The sleeve takes a flange bolt through a rubber-cushioned driveshaft disc and passes its clamp load to the flange arm. We need 180,000 a year.

Measure from the disc's middle plane, z toward the flange. The flange face is at z = 16.5, with an 18 H8 counterbore 4 mm deep that must locate the sleeve. The bolt is M12, ISO 4014, at up to 60 kN; its head bears on a 16.63 mm circle, and the fillet beneath reaches 13.7 mm. The head or nut must press on the sleeve, not on a washer.

Two captive washers, 2 mm thick, have outer faces at z = 16.5 and -18. Their bores are 18.02 to 18.15 mm, with a 0.2 mm chamfer on the inner side, and both go on from the ends. Rubber is bonded round the middle, and its mould's cores slide past on a 22.2 mm circle. Side load is up to 7.7 kN, reversing.

Clamp load sets the shape. The flange-side washer rests on a 22 mm collar, which gives 108 mm² outside the fillet and 550 MPa at 60 kN. The 20 mm middle alone would give 42 mm² and crush. The collar still passes the mould's cores.

Each washer seat is 18.2 mm, at least 0.05 mm tight. The 17.95 mm spigot slips through the washer and into the counterbore, 3.5 mm deep. The seat stops 0.3 mm below the flange face, since it is larger than the counterbore.

The far end stands 0.5 mm beyond its washer, so the bolt bears on the sleeve. The 12.2 mm bore opens to 13.8 mm there to clear the bolt's fillet. The remaining 68 mm² sees about 890 MPa, the hardest-worked face.

Diameters step down from the collar toward both ends, so it can be cold formed from 23MnB4 with little scrap, then hardened. Only the spigot needs grinding.

CAD program (FreeCAD, mm):

```python
"""Sleeve. The spigot points up."""

import math

import FreeCAD as App
import Part
from FreeCAD import Vector

WASHER_T = 2
WASHER_BORE = 18.1
BORE = 12.2  # for an ISO 4014 M12 bolt
BORE_CHAMFER = 0.8  # at the flush end: clears the fillet under that bolt's head, 13.7 across at most
SPIGOT_D = 17.95  # for the flange's 18 H8 counterbore
SPIGOT_H = 3.5
SPIGOT_END = 20
SLEEVE_L = 38.5
SLEEVE_D = 20
COLLAR_D = 22  # behind the spigot's washer
COLLAR_H = 1
SEAT_D = WASHER_BORE + 0.1  # press fit; a fine knurl on it takes up the punched bore's scatter
SEAT_SETBACK = 0.3  # the seat ends below the washer's face, clear of the flange
SHOULDER_R = 0.2
FLUSH_H = 0.5  # the bolt's head or nut bears on the sleeve itself
SLEEVE_CHAMFER = 0.5
FLUSH_END = SPIGOT_END - SLEEVE_L
SPIGOT_SHOULDER = SPIGOT_END - SPIGOT_H - WASHER_T
FLUSH_SHOULDER = FLUSH_END + FLUSH_H + WASHER_T
SPIGOT_ROOT = SPIGOT_END - SPIGOT_H - SEAT_SETBACK
seat_d = SEAT_D

collar = SPIGOT_SHOULDER - COLLAR_H
arc_mid = SHOULDER_R * (1 - math.sqrt(0.5))  # from the sharp corner to the fillet's middle, along x and z

# the flush end, inside and outside
flush = Part.makePolygon([
    Vector(BORE / 2, 0, FLUSH_END + BORE_CHAMFER),
    Vector(BORE / 2 + BORE_CHAMFER, 0, FLUSH_END),
    Vector(seat_d / 2 - SLEEVE_CHAMFER, 0, FLUSH_END),
    Vector(seat_d / 2, 0, FLUSH_END + SLEEVE_CHAMFER),
    Vector(seat_d / 2, 0, FLUSH_SHOULDER - SHOULDER_R),
])
flush_fillet = Part.Arc(
    Vector(seat_d / 2, 0, FLUSH_SHOULDER - SHOULDER_R),
    Vector(seat_d / 2 + arc_mid, 0, FLUSH_SHOULDER - arc_mid),
    Vector(seat_d / 2 + SHOULDER_R, 0, FLUSH_SHOULDER),
).toShape()
body = Part.makePolygon([
    Vector(seat_d / 2 + SHOULDER_R, 0, FLUSH_SHOULDER),
    Vector(SLEEVE_D / 2, 0, FLUSH_SHOULDER),
    Vector(SLEEVE_D / 2, 0, collar - (COLLAR_D - SLEEVE_D) / 2),
    Vector(COLLAR_D / 2, 0, collar),
    Vector(COLLAR_D / 2, 0, SPIGOT_SHOULDER),
    Vector(seat_d / 2 + SHOULDER_R, 0, SPIGOT_SHOULDER),
])
spigot_fillet = Part.Arc(
    Vector(seat_d / 2 + SHOULDER_R, 0, SPIGOT_SHOULDER),
    Vector(seat_d / 2 + arc_mid, 0, SPIGOT_SHOULDER + arc_mid),
    Vector(seat_d / 2, 0, SPIGOT_SHOULDER + SHOULDER_R),
).toShape()
spigot = Part.makePolygon([
    Vector(seat_d / 2, 0, SPIGOT_SHOULDER + SHOULDER_R),
    Vector(seat_d / 2, 0, SPIGOT_ROOT),
    Vector(SPIGOT_D / 2, 0, SPIGOT_ROOT),
    Vector(SPIGOT_D / 2, 0, SPIGOT_END - SLEEVE_CHAMFER),
    Vector(SPIGOT_D / 2 - SLEEVE_CHAMFER, 0, SPIGOT_END),
    Vector(BORE / 2 + SLEEVE_CHAMFER, 0, SPIGOT_END),
    Vector(BORE / 2, 0, SPIGOT_END - SLEEVE_CHAMFER),
    Vector(BORE / 2, 0, FLUSH_END + BORE_CHAMFER),
])

section = Part.Face(Part.Wire(flush.Edges + [flush_fillet] + body.Edges + [spigot_fillet] + spigot.Edges))
sleeve = section.revolve(Vector(0, 0, 0), Vector(0, 0, 1), 360)

result = sleeve
Part.show(result)
```
